A three-stage planetary gearbox needs one part that is both its fixed ring gear and its outer wall, joining the adapter at the motor end to the front housing. Measured forward from the adapter's shoulder, the adapter's 18.8 mm spigot fills the first 4.8 mm and the housing's 19.6 mm spigot runs from 30 mm to its shoulder at 40 mm; between them roll planets of module 0.3 and 20° pressure angle, three of 22 teeth at 5.9 to 8.9 mm and three more at 11.6 to 14.6 mm, all centred on a 5.7 mm radius, then four of 20 teeth at 18.9 to 26.9 mm on a 6 mm radius. A knock of 6 N m at the output passes through to the housing and loads each of the last four meshes with 125 N; units stand 25 mm apart, people touch them, and 3,000 are made a year.

Both planet sizes reach the same pitch circle: 2 × (5.7 + 3.3) and 2 × (6 + 3) are both 18 mm, or 60 teeth. One set of teeth therefore serves all three stages and can be broached straight through a turned tube. The tooth roots lie at 18.75 mm, so the broach just clears the 18.8 mm rear bore and easily clears the 19.6 mm front one.

At the last stage a tooth 0.625 mm high and 0.8 mm thick at its root bends at 6 × 125 × 0.625/(8 × 0.8²) = 92 MPa. 42CrMo4, bought tempered to 30 HRC, carries that without hardening after the cut. The outside is nickel-plated.

The walls are too thin for screws along the axis, so four radial M2.5 countersunk screws hold each end. The front four carry 6,000/(4 × 9.8) = 153 N each. An outside diameter of 22 mm leaves 1.2 mm of wall there, just over the 1.15 mm depth of the countersinks.

The model, in CadQuery:

```python
"""Ring gear barrel."""

from math import acos, cos, degrees, pi, radians, sin, tan
import cadquery as cq

EDGE = 0.2  # broken edges
LEAD = 0.3  # lead-in of fits
M25_CLEAR = 2.9
MODULE, PRESSURE_ANGLE = 0.3, 20
THINNING = 0.01  # off each tooth, held to 0.003 and gauged between pins; flanks run true to 0.01
RING_TEETH = 60
RING_BORE = 17.5  # shortened tips clear the planets' roots
BODY_D = 22
BARREL_L = 40
REAR_SPIGOT_D, REAR_SPIGOT_L = 18.8, 4.8
FRONT_SPIGOT_D, FRONT_SPIGOT_L = 19.6, 10
SPIGOT_GAP = 0.2  # to the ends of the ring teeth
SCREW_INSET, SINK_D = 2.8, 5.2
BARREL_SCREW_L = 5
RING_FROM, RING_END = REAR_SPIGOT_L + SPIGOT_GAP, BARREL_L - FRONT_SPIGOT_L - SPIGOT_GAP
QUARTERS = (0, 90, 180, 270)


def polar(radius, angle):
    return radius * cos(radians(angle)), radius * sin(radians(angle))


def rims(body, *places):
    """The circular edges about the z axis at each (diameter, z)."""
    return body.edges("%CIRCLE").filter(
        lambda e: any(
            abs(2 * e.radius() - d) < 1e-4 and (e.arcCenter() - cq.Vector(0, 0, z)).Length < 1e-4
            for d, z in places
        )
    )


def disc(d, start, end):
    return cq.Workplane("XY", origin=(0, 0, start)).circle(d / 2).extrude(end - start)


def ring_flank(steps=2):
    """The broach's flank: (radius, angle from its tooth's middle) along an involute, from root to tip."""
    pitch = MODULE * RING_TEETH / 2
    base = pitch * cos(radians(PRESSURE_ANGLE))
    root, tip = RING_BORE / 2, pitch + 1.25 * MODULE

    def involute(r):
        roll = acos(min(1, base / r))
        return tan(roll) - roll

    thickness = pi * MODULE / 2 + THINNING
    radii = [root + (tip - root) * i / steps for i in range(steps + 1)]
    return [(r, degrees(thickness / (2 * pitch) + involute(pitch) - involute(r))) for r in radii]


def toothed(teeth, side):
    """The section of a gear, with a tooth on the x axis."""
    (root, foot), (middle, waist), (tip, land) = side
    pitch_angle = 360 / teeth
    section = cq.Workplane("XY").moveTo(*polar(root, -foot))
    for i in range(teeth):
        at = i * pitch_angle
        section = (
            section
            .threePointArc(polar(middle, at - waist), polar(tip, at - land))
            .threePointArc(polar(tip, at), polar(tip, at + land))
            .threePointArc(polar(middle, at + waist), polar(root, at + foot))
            .threePointArc(polar(root, at + pitch_angle / 2), polar(root, at + pitch_angle - foot))
        )
    return section.close()


barrel = (
    disc(BODY_D, 0, BARREL_L)
    .cut(disc(REAR_SPIGOT_D, 0, RING_FROM))
    .cut(disc(FRONT_SPIGOT_D, RING_END, BARREL_L))
    .cut(disc(RING_BORE - EDGE, 0, BARREL_L))
)
barrel = rims(barrel, (RING_BORE - EDGE, RING_FROM), (RING_BORE - EDGE, RING_END)).chamfer(LEAD + EDGE / 2)
barrel = rims(barrel, (BODY_D, 0), (BODY_D, BARREL_L)).chamfer(EDGE / 2)
barrel = rims(barrel, (REAR_SPIGOT_D, 0), (FRONT_SPIGOT_D, BARREL_L)).chamfer(EDGE)
barrel = barrel.cut(toothed(RING_TEETH, ring_flank()).extrude(BARREL_L))

for angle in QUARTERS:
    x, y = polar(BODY_D / 2, angle)
    outward = cq.Workplane(cq.Plane(origin=(x, y, 0), xDir=(0, 0, 1), normal=(x, y, 0)))
    barrel = (
        barrel.copyWorkplane(outward)
        .pushPoints([(SCREW_INSET, 0), (BARREL_L - SCREW_INSET, 0)])
        .cskHole(M25_CLEAR, SINK_D, 90, BARREL_SCREW_L)
    )

result = barrel
```
